- Top cover of a robot's round base, closing it up to the foot of a fixed tower.
- Datum: tower axis, where it meets the plane of the shells' rim; z up, front at −y, in mm.
- Shells: their rim lies in a plane that falls 10° to the front. Outer radius 199 at the sides, 196 at the rear, 235 at the front.
- At the front the rim dips 56, over 140 at the bottom and 224 at the top, measured to sharp corners; these are rounded by 48 at the bottom and 35 at the top.
- A lip 10 wide and 6 thick, a part of its own, is bonded under the deck. It laps inside the shells with 0.6 play and centres the deck.
- Tower foot: a foam ring, 166 to 192 across, hangs down to z = 37. The neck inside it is 110 across.
- A push button with a 22 neck, for a 22.3 hole, sits at (0, −160, −50), facing forward and 15° up.
- The frame below, with its screw heads, reaches z = −59. Only its two stays, 36 wide at x = ±145 and from y = −75 to 20, rise to 6 under the deck; foam pads on them bear it until the shells take it.
- Load: own weight and a finger.
- Wiped daily; the tower's UV-C tubes shine straight onto its outer part, below their openings.
- 300 a year.

One skin from the shells to the tower leaves no joint to wipe in between. At 300 a year a piece of this size is vacuum formed from ABS, 3 mm thick, then routed to its outline, drilled for the button and painted. UV-C will dull and chalk the paint, which I accept on this face; it is renewed before the ABS shows, which UV-C makes brittle.

Everything is shaped to leave the tool. The collar round the neck rises from the deck through a 45 mm radius and stops at 76° to it. The deck itself slopes by 10°, so the collar's steepest side still leans 4° from the vertical. The scoop's sides slope at 53°, and its back wall, which holds the button, leans 15° from the vertical.

The collar is cut level at z = 40. It sinks 3 mm into the foam ring, which shuts the gap and presses the deck onto the shells. That way the deck needs no screws from above and can settle where the shells put it. The outline follows the shells' outside.

The part in CadQuery (millimetres):

```python
"""Deck. The dark top of the base, in one piece with the neck cover. It floats round the neck: the shells centre it by a lip that is
bonded under it later, and clock it by the scoop, and the foam ring presses it onto their rim."""

import math
import cadquery as cq

BUTTON_HOLE = 22.3  # IEC 60947-5-1 panel hole
BALL_R = 297
BALL_Z = 174
WALL = 3
SHOULDER_ANGLE, WAIST_R = 35, 260
DECK_Z, DECK_TILT = 455, 10
SCOOP_DEPTH = 56
SCOOP_TOP = 112
SCOOP_FLOOR = 70
SCOOP_TOP_R = 35
SCOOP_FLOOR_R = 48
BUTTON_Y = -160
BUTTON_Z = 405
BUTTON_LEAN = 15
BACK_FLAT = 24
BACK_R = 170
BACK_BLEND = 6
FLARE_FOOT = 136
FLARE_R = 45
FLARE_ANGLE = 76
FLARE_SHIFT = 3
COLLAR_GAP = 5  # under the tower, shut by the foam ring
TOWER_Z = 500
DECK = cq.Plane(cq.Location((0, 0, 0), (DECK_TILT, 0, 0)))
BUTTON = cq.Plane(cq.Location((0, BUTTON_Y, BUTTON_Z - DECK_Z), (90 - BUTTON_LEAN, 0, 0)))


def polar(radius, angle):
    return radius * math.cos(math.radians(angle)), radius * math.sin(math.radians(angle))


def vase_radius(z):
    """Outside radius of the base at z above the ball's centre."""
    x, y = polar(BALL_R + WAIST_R, SHOULDER_ANGLE)
    return math.sqrt(BALL_R**2 - z * z) if z < polar(BALL_R, SHOULDER_ANGLE)[1] else x - math.sqrt(WAIST_R**2 - (z - y) ** 2)


def scoop_section(lift):
    """The scoop across the deck, lift above the deck's underside."""
    shift = lift * math.tan(math.atan2(SCOOP_DEPTH, SCOOP_TOP - SCOOP_FLOOR) / 2)
    run_out = (SCOOP_TOP_R + lift) * math.tan(math.atan2(SCOOP_DEPTH, SCOOP_TOP - SCOOP_FLOOR) / 2)
    top, floor = SCOOP_TOP - shift, SCOOP_FLOOR - shift
    half = [(floor, lift - SCOOP_DEPTH), (top, lift), (top + 2 * run_out, lift), (top + 2 * run_out, 40)]
    return (
        cq.Sketch()
        .polygon([*half, *((-x, z) for x, z in half[::-1]), half[0]])
        .vertices(">>X[-2] or <<X[-2]")
        .fillet(SCOOP_TOP_R + lift)
        .reset()
        .vertices("<Y")
        .fillet(SCOOP_FLOOR_R - lift)
        .reset()
    )


def deck_form(inset):
    """All that lies under the deck's skin, with the neck cover's flare and the scoop."""
    top = WALL - inset

    mid_x, mid_y = polar(BACK_R - inset, -65)
    end_x, end_y = polar(BACK_R - inset, -40)
    back = (
        cq.Workplane(cq.Plane(BUTTON.origin, BUTTON.xDir, BUTTON.yDir))
        .moveTo(-BACK_FLAT - end_x, -200)
        .lineTo(-BACK_FLAT - end_x, BACK_R + end_y)
        .threePointArc((-BACK_FLAT - mid_x, BACK_R + mid_y), (-BACK_FLAT, inset))
        .lineTo(BACK_FLAT, inset)
        .threePointArc((BACK_FLAT + mid_x, BACK_R + mid_y), (BACK_FLAT + end_x, BACK_R + end_y))
        .lineTo(BACK_FLAT + end_x, -200)
        .close()
        .extrude(150, both=True)
    )
    scoop = (
        cq.Workplane(cq.Plane(DECK.origin, DECK.xDir, DECK.yDir * -1))
        .placeSketch(scoop_section(top))
        .extrude(BALL_R)
        .intersect(back)
        .edges()
        .filter(lambda edge: all(DECK.toLocalCoords(p).z < top + 0.01 and p.y > -BALL_R + 60 for p in (edge.startPoint(), edge.endPoint())))
        .fillet(BACK_BLEND + inset)
    )

    mid_x, mid_y = polar(FLARE_R + inset, -90 - FLARE_ANGLE / 2)
    end_x, end_y = polar(FLARE_R + inset, -90 - FLARE_ANGLE)
    cone_x, cone_y = polar(45 - inset, 180 - FLARE_ANGLE)
    flare_z = WALL + FLARE_R
    return (
        cq.Workplane(cq.Plane(DECK.toWorldCoords((0, FLARE_SHIFT, 0)), DECK.yDir, DECK.xDir))
        .moveTo(FLARE_FOOT, top)
        .threePointArc((FLARE_FOOT + mid_x, flare_z + mid_y), (FLARE_FOOT + end_x, flare_z + end_y))
        .lineTo(FLARE_FOOT + end_x + cone_x, flare_z + end_y + cone_y)
        .lineTo(0, flare_z + end_y + cone_y)
        .lineTo(0, -170 - inset)
        .lineTo(340 + inset, -170 - inset)
        .lineTo(340 + inset, top)
        .close()
        .revolve(360, (0, 0, 0), (0, 1, 0))
        .cut(scoop)
    )


def deck_drop(x):
    """How far the shell's rim lies below the deck's plane, x from the middle of the scoop."""
    slope = math.atan2(SCOOP_DEPTH, SCOOP_TOP - SCOOP_FLOOR)
    floor, top = SCOOP_FLOOR - SCOOP_FLOOR_R * math.tan(slope / 2), SCOOP_TOP + SCOOP_TOP_R * math.tan(slope / 2)
    x = min(max(abs(x), floor), top)
    if x < floor + SCOOP_FLOOR_R * math.sin(slope):
        return SCOOP_DEPTH - SCOOP_FLOOR_R + math.sqrt(SCOOP_FLOOR_R**2 - (x - floor) ** 2)
    if x > top - SCOOP_TOP_R * math.sin(slope):
        return SCOOP_TOP_R - math.sqrt(SCOOP_TOP_R**2 - (top - x) ** 2)
    return (SCOOP_TOP - x) * math.tan(slope)


def deck_edge(angle):
    """The point of the deck's plane over the shell's outer rim, at that angle from +x."""
    reach = WAIST_R
    for _ in range(30):
        x, y = polar(reach, angle)
        spot = DECK.toWorldCoords((x, y, -deck_drop(x) * (y < 0)))
        reach += 0.6 * (vase_radius(spot.z + DECK_Z - BALL_Z) - math.hypot(spot.x, spot.y))
    return polar(reach, angle)


def deck_outline():
    angles = [-90, -79, -72, -66, -59, -52, 0, 45, 90]
    angles += [180 - a for a in angles[-2::-1]]
    outline = cq.Workplane(DECK).moveTo(*deck_edge(angles[0]))
    for a, b in zip(angles, angles[1:]):
        outline = outline.threePointArc(deck_edge((a + b) / 2), deck_edge(b))
    return outline.close()


above = cq.Workplane("XY", origin=(0, 0, TOWER_Z - COLLAR_GAP - DECK_Z)).box(600, 600, 200, centered=(True, True, False))
button_hole = cq.Workplane(BUTTON).circle(BUTTON_HOLE / 2).extrude(2 * WALL, both=True)

result = (
    deck_form(0)
    .cut(deck_form(WALL))
    .intersect(deck_outline().extrude(85, both=True))
    .cut(above)
    .cut(button_hole)
)
```
